This part carries the high-voltage winding of an arc transformer, up to 10 kV when the arc strikes. One goes into each of 300 machines a year.

Four sections in series have 130 turns of 0.5 mm wire each and need 11 × 4.4 mm. The inner ends of sections 1 and 2 are joined, and of 3 and 4; the outer ends of 2 and 3 are joined too. Sleeved wire ends are 1 mm thick.

The wound part is then cast in epoxy. The mould has a core 42.4 mm in diameter and a cavity 68 mm in diameter and 69.4 mm high. Resin must be at least 3.0 mm thick inside and outside the winding.

Heights count from the mould's floor, where the earthed end stands. Two terminals with 2 mm tails come in radially on one side, at 6.7 mm (earthed) and 62.7 mm (live). The tails end 26 mm from the axis.

Even resin cover decides the shape. The bore is 49 mm and the ribs are 61.4 mm across, which leaves 3.3 mm to the mould's core and 3.3 mm to its wall. A foot 4 mm high narrows to 42.5 mm, +0.1/0, to centre the part on the core, and stands on the floor. A bore of the core's own 42.4 mm would leave no play to slide the part on. With 0.1 to 0.2 mm of play the part can sit up to 0.1 mm off centre, and the resin is still at least 3.2 mm thick. The foot sits at the earthed end, because no resin covers it there. The live end stops 4 mm below the cavity's top.

I turn it from phenolic laminate, with four grooves 11 mm wide on a 52 mm tube. The way the sections are joined puts up to half the voltage across one rib: 5 kV / 2.5 mm = 2 kV/mm.

Slots 2.4 mm wide are milled through the ribs on the terminals' side. Deep ones join the inner ends, and a shallow one takes the outer ends. No lead has to climb past the layers. Two 2.05 mm holes hold the terminals' tails.

The model, in build123d:

```python
"""Secondary bobbin. The foot at its earthed end goes round the casting mould's core and stands on its floor, so that the resin's cover is even.

z = 0 is the top of the foot, 4 mm above the mould's floor.
"""

from build123d import *

UP = (0, 0, 1)
LEFT = (-1, 0, 0)
STANDING = (Align.CENTER, Align.CENTER, Align.MIN)
PRIMARY = dict(bore=31.4, tube=34.4, flange=42, length=69.4, winding=41)
JACKET_BORE = 42.4  # the diameter of the mould's core
FOOT_BORE = JACKET_BORE + 0.1  # tolerance +0.1/0, so that the foot slides onto the core
JACKET_END = 4
SECONDARY_BORE, SECONDARY_TUBE, SECONDARY_WINDING, SECONDARY_RIB, SECONDARY_L = 49, 52, 60.8, 61.4, PRIMARY["length"] - 2 * JACKET_END
SECTION_W, SECTION_PITCH, SECTION_COUNT = 11, 13.5, 4
SECTION_ZS = [SECONDARY_L / 2 + (k - (SECTION_COUNT - 1) / 2) * SECTION_PITCH - SECTION_W / 2 for k in range(SECTION_COUNT)]  # on the bobbin
SECTION_RIB = SECTION_PITCH - SECTION_W
CROSSOVER_W, CROSSOVER_T = 2.4, 1  # the slots in the ribs, and the sleeved wire ends that lie in them
START_R, FINISH_R = SECONDARY_TUBE / 2 + 0.2, SECONDARY_WINDING / 2 - 0.2 - CROSSOVER_T  # the floors of the starts' deep slots and of the last turns' shallow one
INSERT_TAIL_D = 2
INSERT_SEAT_D = 2.05
INSERT_ZS = [SECTION_ZS[0] - (SECTION_RIB + INSERT_TAIL_D) / 2, SECTION_ZS[-1] + SECTION_W + (SECTION_RIB + INSERT_TAIL_D) / 2]  # in the bobbin's cheeks: earthed end, live end


def at(point, way=UP):
    """A place whose z axis points along way."""
    return Location(Plane(point, z_dir=way))


def drill(points, way, d, depth):
    """Flat-bottomed or through holes from the points, along way."""
    with Locations(*[at(p, way) for p in points]):
        Cylinder(d / 2, depth, align=STANDING, mode=Mode.SUBTRACT)


def make_ring(bore, outside, length):
    with BuildPart() as ring:
        Cylinder(outside / 2, length, align=STANDING)
        Hole(bore / 2)
    return ring.part


CROSSOVERS = [(FINISH_R, *INSERT_ZS), *[(START_R, z + SECTION_W / 2, z + SECTION_W / 2 + SECTION_PITCH) for z in SECTION_ZS[::2]]]  # floor, from, to

with BuildPart() as former:
    add(make_ring(SECONDARY_BORE, SECONDARY_RIB, SECONDARY_L))
    with Locations((0, 0, -JACKET_END)):
        add(make_ring(FOOT_BORE, SECONDARY_RIB, JACKET_END))
    with Locations(*[(0, 0, z) for z in SECTION_ZS]):
        add(make_ring(SECONDARY_TUBE, SECONDARY_RIB, SECTION_W), mode=Mode.SUBTRACT)
    for floor, start, end in CROSSOVERS:
        with BuildSketch(Plane.YZ.offset(-floor)), Locations((0, (start + end) / 2)):
            SlotCenterToCenter(end - start, CROSSOVER_W, rotation=90)
        extrude(amount=-SECONDARY_RIB, mode=Mode.SUBTRACT)
    drill([(-SECONDARY_TUBE / 2, 0, z) for z in INSERT_ZS], LEFT, INSERT_SEAT_D, SECONDARY_RIB)

result = former.part
```
